- Ties the side of a horizontal transfer beam to the face of a hanger that straddles it. Four of these corners hold the beam.
- Datum: the corner where the beam's side meets the hanger's face, at the height of the underside of the beam's 80 mm side profile. A 6 mm cover strip lies below that.
- The beam's side has two level slots for sliding M6 nuts, at 20 and 60 mm.
- The hanger's face has M6 threads 19 mm out from the beam's side, also at 20 and 60 mm. Its leg runs from 13 to 120 mm.
- Loads: 0.2 kN of weight at the worst corner. When the carriage hits its stop, one hanger may take the whole 1,050 N along the beam, 525 N a corner.
- Dry room. 48 a year.

The joint is a square corner with screws both ways, so a length of 30 x 30 x 5 angle does it. I saw it from 6063-T6 extrusion, drill it, tumble it and powder-coat it.

The 525 N along the beam bends the leg on the hanger over about 16.5 mm. Both screws sit in the lower half of the piece's 106 mm, so I count only the lowest 47 + 16.5 = 63.5 mm, less the two 6.6 mm holes: 50 mm. That is 525 x 16.5 / (50 x 5² / 6) = 42 MPa, still low for this alloy. The length follows the hanger's leg.

Each leg has two 6.6 mm holes, 19 mm from the corner. There the heads of the two screw rows, which share the same heights, clear each other inside the angle. The lower holes lie only 7 mm from the end because the hanger starts 13 mm above the profile's underside. That leaves 3.7 mm of metal, so the upper pair is the stronger one.

The part in CadQuery (millimetres):

```python
"""Beam angle. z = 0 is its lower end, level with the hanger's foot and 13 mm above the brief's datum."""

import cadquery as cq

HANGER_FOOT = 1078
ANGLE_LEG, ANGLE_T, ANGLE_HOLE = 30, 5, 19
SLOT_Z = (20, 60)
BEAM_Z = 1065
M6_CLEAR = 6.6

heights = [BEAM_Z + z - HANGER_FOOT for z in SLOT_Z]
points = [(ANGLE_HOLE, z) for z in heights]

angle_bar = (
    cq.Workplane("XY")
    .polyline([
        (0, 0),
        (ANGLE_LEG, 0),
        (ANGLE_LEG, ANGLE_T),
        (ANGLE_T, ANGLE_T),
        (ANGLE_T, ANGLE_LEG),
        (0, ANGLE_LEG),
    ])
    .close()
    .extrude(106)
)

front_holes = cq.Workplane("XZ").pushPoints(points).circle(M6_CLEAR / 2).extrude(-ANGLE_T)
left_holes = cq.Workplane("YZ").pushPoints(points).circle(M6_CLEAR / 2).extrude(ANGLE_T)

result = angle_bar.cut(front_holes).cut(left_holes)
```
